- Leads a robot's harness, a 22.5 mm bundle, from a tunnel in the turret to the shoulder axis and into the turning lower arm.
- Datum: shoulder axis and the arm's middle plane; x forward, y up, z outward.
- Tunnel: machined face at z 165, centre (−150, −152), bore 56. It has four M5 threads on radius 38, at 35° from x and every 90° on, and two Ø5 dowels on radius 36.5, at 80° and 260°, 8 proud.
- The lower arm turns 260° behind it, its face at z 186.5 and the heads of its access plate's screws at z 187.2. It carries a 130 × 150 × 10 lip seal from z 175, on the shoulder axis, which must run on this part.
- The bundle is clamped once inside: clamp foot 66 × 14, two M4 screws 56 apart.
- A separate cover closes the outer side; both must end by z 260.
- Harness pull only. 150 a year.

The route is a curved trough with a round mouth at each end, which suits a sand casting at 150 a year. A356 heat-treated to T6 keeps it light and holds small threads.

Seen from outside it is a kidney, radius 79 at the shoulder and 47 at the tunnel, with its back at z 189. That clears the turning arm's face by 2.5 and its screw heads by 1.8. The outer side is fully open, with its rim at z 215, so a hand can guide the harness from one mouth to the other. Eight M5 threads in the rim hold the cover.

The seal runs on a steel ring round the shoulder mouth, 125 × 130 × 13.5, and the bundle passes through a Ø114 bore. A lip seal needs at least 45 HRC, about 450 HV. Bare A356 has about 80 HB: the lip would wear a groove and let dust in. Hard anodising is only sure of about 250 HV on a casting with this much silicon. So the ring is 42CrMo4, hardened to 50 HRC and plunge-ground outside to Ra 0.4, with its front edge rounded to 1 to lead the lip on. It is made with the duct and glued with retaining compound onto a machined Ø125 seat, against a shoulder; an H7/h6 fit keeps it within 0.033 of centre. The seat leaves a wall of 5.5 round the bore. Seat and ring are kept free of paint.

The seal must run true, so the foot has a hole for one dowel and a slot for the other: they set its position without fighting each other.

The floor is 7.5 thick as cast. A pocket milled to z 195 seats the clamp.

CAD program (CadQuery, mm):

```python
"""Cable duct. J2 is the shoulder axis."""

import math
import cadquery as cq

SHOULDER_H, SHOULDER_OFFSET = 465, 150
DRAFT = 2
STOCK = 3
DRILL_POINT = 140


def tan(angle):
    return math.tan(math.radians(angle))


def bored(d, depth, drill, drill_depth, lead=0):
    """The cutter of a tapped or reamed hole that ends in the drill's point; it enters at z = 0 and runs down."""
    mouth = [(d / 2 + lead, 0)] if lead else []
    tip = drill_depth + drill / 2 / tan(DRILL_POINT / 2)
    return (
        cq.Workplane("XZ")
        .polyline([(0, 0), *mouth, (d / 2, -lead), (d / 2, -depth), (drill / 2, -depth), (drill / 2, -drill_depth), (0, -tip)])
        .close()
        .revolve(360, (0, 0), (0, 1))
        .val()
    )


def boss(radius, z0, z1, spot=(0, 0), angle=DRAFT):
    """A drafted round boss that hangs from z0 down to z1."""
    height = z0 - z1
    return cq.Solid.makeCone(radius, radius - height * tan(angle), height, cq.Vector(*spot, z0), cq.Vector(0, 0, -1))


CLAMP_SCREWS = (4, ((0, 28), (0, -28)))  # thread, spots
CLAMP_SEAT = (20, 72, 9)  # width, length, corner radius
TUNNEL_Z = 313
TUNNEL_R = 46
TUNNEL_BORE = 28
TUNNEL_END = 165
DUCT_SCREWS = (38, 4, 35)  # M5: radius, count, first angle
DUCT_SCREW_GRIP = 30
DUCT_DOWEL, DUCT_DOWELS = (5, 16), (36.5, 80)  # they centre the duct's seal track on J2
DUCT_BACK = 189
DUCT_FLOOR = 195
DUCT_RIM = 215
DUCT_SEAL, DUCT_SPIGOT_END, DUCT_BORE, DUCT_PARTING = (130, 150, 10), 175, 57, DUCT_FLOOR + 1.5
TRACK_SEAT_R = DUCT_SEAL[0] / 2 - 2.5  # the seal runs on a hardened steel ring, 2.5 thick, which is glued on here
TUNNEL_SPOT = (-SHOULDER_OFFSET, TUNNEL_Z - SHOULDER_H)
KIDNEY = (79, TUNNEL_SPOT, TUNNEL_R + 1, 206, 95)  # radius at J2, middle and radius of the far end, radii of the outer and inner side
DUCT_CLAMP = cq.Plane(
    origin=(-42, -98, DUCT_FLOOR),
    xDir=(math.cos(math.radians(48)), math.sin(math.radians(48)), 0),
    normal=(0, 0, 1),
)


def kidney_arcs(shape, inset):
    """The four arcs of a kidney's outline: round J2, the inner side, the far end, the outer side."""
    r1, end, r2, outer, inner = shape
    a, b = cq.Vector(0, 0), cq.Vector(*end)
    along_b = b.normalized()
    across_b = cq.Vector(along_b.y, -along_b.x)

    def centre(to_a, to_b):
        along = (to_a ** 2 - to_b ** 2 + b.Length ** 2) / (2 * b.Length)
        return along_b * along + across_b * math.sqrt(to_a ** 2 - along ** 2)

    c, d = centre(outer - r1, outer - r2), centre(inner + r1, inner + r2)
    p = [
        a + (a - c).normalized() * (r1 - inset),
        a + (d - a).normalized() * (r1 - inset),
        b + (d - b).normalized() * (r2 - inset),
        b + (b - c).normalized() * (r2 - inset),
    ]
    middles = [
        a - along_b * (r1 - inset),
        d + ((p[1] + p[2]) * 0.5 - d).normalized() * (inner + inset),
        b + along_b * (r2 - inset),
        c + ((p[3] + p[0]) * 0.5 - c).normalized() * (outer - inset),
    ]
    return [cq.Edge.makeThreePointArc(p[k], middles[k], p[(k + 1) % 4]) for k in range(4)]


def kidney(shape, *levels):
    """A solid through the kidney's outline at levels (z, inset)."""
    wires = [cq.Wire.assembleEdges(kidney_arcs(shape, inset)).moved(cq.Location((0, 0, z))) for z, inset in levels]
    return cq.Workplane(obj=cq.Solid.makeLoft(wires, True))


KIDNEY_SCREWS = [
    kidney_arcs(KIDNEY, 8.5)[arc].positionAt(share).toTuple()[:2]
    for arc, share in ((0, 0.05), (0, 0.42), (0, 0.82), (1, 0.35), (1, 0.95), (3, 0.04), (3, 0.36), (3, 0.68))
]

# the drafted body
duct = (
    kidney(KIDNEY, (DUCT_BACK, 3), (DUCT_BACK + 3, 0.3), (DUCT_PARTING, -0.3), (DUCT_RIM + STOCK, 0.4))
    .union(cq.Workplane(obj=boss(TUNNEL_R - 2.5, DUCT_BACK + 1, TUNNEL_END, TUNNEL_SPOT, 1.5)))
    .union(cq.Workplane(obj=boss(TRACK_SEAT_R + STOCK, DUCT_BACK + 1, DUCT_SPIGOT_END)))
    .cut(kidney(KIDNEY, (DUCT_PARTING, 20), (DUCT_FLOOR + 5, 17), (DUCT_RIM + STOCK + 1, 16)))
)

# the ring's seat and shoulder
journal = (
    cq.Workplane("XZ")
    .polyline([
        (TRACK_SEAT_R - 1, DUCT_SPIGOT_END),
        (TRACK_SEAT_R, DUCT_SPIGOT_END + 1),
        (TRACK_SEAT_R, DUCT_BACK - 0.5),
        (80, DUCT_BACK - 0.5),
        (80, DUCT_SPIGOT_END),
    ])
    .close()
    .revolve(360, (0, 0), (0, 1))
)
duct = duct.cut(journal)

# the rim is skimmed flat
duct = duct.cut(cq.Workplane("XY", origin=(0, 0, DUCT_RIM)).rect(600, 600).extrude(2 * STOCK))

# bore on J2 and the cover's M5 threads
cover_thread = bored(5, 11, 4.2, 13)
duct = (
    duct.copyWorkplane(cq.Workplane("XY", origin=(0, 0, DUCT_RIM)))
    .pushPoints([(0, 0)])
    .hole(2 * DUCT_BORE)
    .pushPoints(KIDNEY_SCREWS)
    .cutEach(lambda loc: cover_thread.moved(loc), True)
)

# tunnel bore and the duct's own screws
screw_r, screw_count, screw_start = DUCT_SCREWS
duct = (
    duct.copyWorkplane(cq.Workplane("XY", origin=(*TUNNEL_SPOT, DUCT_RIM)))
    .pushPoints([(0, 0)])
    .hole(2 * TUNNEL_BORE - 2)
    .polarArray(screw_r, screw_start, 360, screw_count)
    .cboreHole(5.5, 10, DUCT_RIM - TUNNEL_END - DUCT_SCREW_GRIP)
)

# cable clamp
clamp_width, clamp_length, clamp_corner = CLAMP_SEAT
clamp_seat = cq.Workplane(DUCT_CLAMP).rect(clamp_width, clamp_length).extrude(8).edges("|Z").fillet(clamp_corner)
duct = (
    duct.cut(clamp_seat)
    .copyWorkplane(cq.Workplane(DUCT_CLAMP))
    .pushPoints(CLAMP_SCREWS[1])
    .hole(CLAMP_SCREWS[0])
)

# dowel hole and radial slot in the foot, whose x runs through both dowels
dowel_d, dowel_length = DUCT_DOWEL
dowel_r, dowel_angle = DUCT_DOWELS
DUCT_FOOT = cq.Plane(
    origin=(*TUNNEL_SPOT, TUNNEL_END),
    xDir=(math.cos(math.radians(dowel_angle)), math.sin(math.radians(dowel_angle)), 0),
    normal=(0, 0, -1),
)
dowel_hole = bored(dowel_d + 0.02, dowel_length / 2 + 1, dowel_d - 0.18, dowel_length / 2 + 2, lead=0.3)
duct = (
    duct.copyWorkplane(cq.Workplane(DUCT_FOOT))
    .pushPoints([(dowel_r, 0)])
    .cutEach(lambda loc: dowel_hole.moved(loc), True)
    .pushPoints([(-dowel_r, 0)])
    .slot2D(dowel_d + 2, dowel_d + 0.04)
    .cutBlind(-(dowel_length / 2 + 0.5))
)

result = duct
```
